Inside a burette's thin PTFE piston jacket, a rigid body must carry the force and support two rubber rings that press the jacket's sealing lips outward. Heights are in mm from the shoulder of the piston rod, which is 16 across and ends in an M6 x 1 stud 9 long.

The jacket is a cup with a 33 bore, closed at 14. From height 2 upward it has an inner groove, 33.8 across, that tapers back to 33. Its rim, round and below the start of that groove, is 35.4 across outside and runs in a glass bore of 35.7. Its lips lie at 4.8 and 10.3. The O-rings are 29.5 x 2 and want a squeeze of a fifth. The jacket is pushed on warm over the rings, before the rod is fitted. It must stay on when the piston is pulled down with 150 N. The piston must also unscrew from its rod from below. Reagent can creep past the lips. 2,000 pieces a year.

Grooves, thread and barb share one axis, so the core is turned; stainless 316 withstands traces of most reagents.

The body is 32.7 mm across and 14 mm high. Two grooves with a 29.8 mm root leave 1.6 mm for the 2 mm cord, a squeeze of 20 %. A chamfer on top leads the rings on.

A 33.7 mm barb at height 2 drops into the jacket's groove. Going on, it stretches the 33 mm bore by 0.7 / 33 = 2.1 %. Under a 150 N pull it bears on the ring between 33.08 and 33.7 mm: 150 / 32.5 mm² = 4.6 MPa, about half of what PTFE yields at. The glass keeps the jacket's rim hooked under the barb: spread against it, the rim's bore grows only to 33.3 mm, so 0.2 mm a side still holds, at 150 / 21 mm² = 7.1 MPa, under the yield point. The barb lies below both O-rings, so they never pass it.

A 1.5 mm vent lets trapped air out through the open thread as the jacket goes on. Two 3 mm holes in the underside, 12 mm from the axis and clear of the rod, take a pin spanner.

CAD program (FreeCAD, mm):

```python
"""Piston core."""

import FreeCAD as App
import Part
from FreeCAD import Vector

JACKET_H = 16
JACKET_END = 2
SPANNER_HOLE, SPANNER_R = (3, 4), 12  # a pin spanner turns the piston off its rod by two holes under the core
JACKET_D = 33
LIP_Z = (4.8, 10.3)
CORE_D, CORE_H, GLAND_D, GLAND_W, PISTON_RING = JACKET_D - 0.3, JACKET_H - JACKET_END, JACKET_D - 3.2, 2.6, (29.5, 2)
MOUTH_D = GLAND_D + 2 * PISTON_RING[1]
HOOK_D = JACKET_D + 0.08
HOOK_H = 2
BARB_D, BARB_LAND, BARB_RAMP = MOUTH_D - 0.1, 0.2, 0.8  # the core's barb lies under both O-rings
GLANDS = [(z - GLAND_W / 2, z + GLAND_W / 2) for z in LIP_Z]
BARB = [(BARB_D, HOOK_H), (BARB_D, HOOK_H + BARB_LAND), (CORE_D, HOOK_H + BARB_LAND + BARB_RAMP)]
CORE = [(HOOK_D, 0), (HOOK_D, HOOK_H), *BARB, *[p for low, high in GLANDS for p in ((CORE_D, low), (GLAND_D, low), (GLAND_D, high), (CORE_D, high))], (CORE_D, CORE_H - 1.2), (CORE_D - 1.2, CORE_H)]
CORE_BORE = [(6, 0), (6, 10.6), (5, 10.6), (5, 12.3), (1.5, 12.3), (1.5, CORE_H)]  # M6, and the vent


def drilled(d, depth, at):
    """A drilled hole with its point."""
    hole = Part.makeCylinder(d / 2, depth, at)
    return hole.fuse(Part.makeCone(d / 2, 0, 0.3 * d, at + Vector(0, 0, depth)))


def turned(outer, bore):
    """A turned blank; bore is a profile."""
    points = [Vector(d / 2, 0, z) for d, z in outer + bore[::-1]]
    profile = Part.Face(Part.makePolygon(points + points[:1]))
    return profile.revolve(Vector(0, 0, 0), Vector(0, 0, 1), 360)


core = turned(CORE, CORE_BORE)
core = core.cut([drilled(*SPANNER_HOLE, Vector(s * SPANNER_R, 0, 0)) for s in (-1, 1)])

result = core
Part.show(result)
```
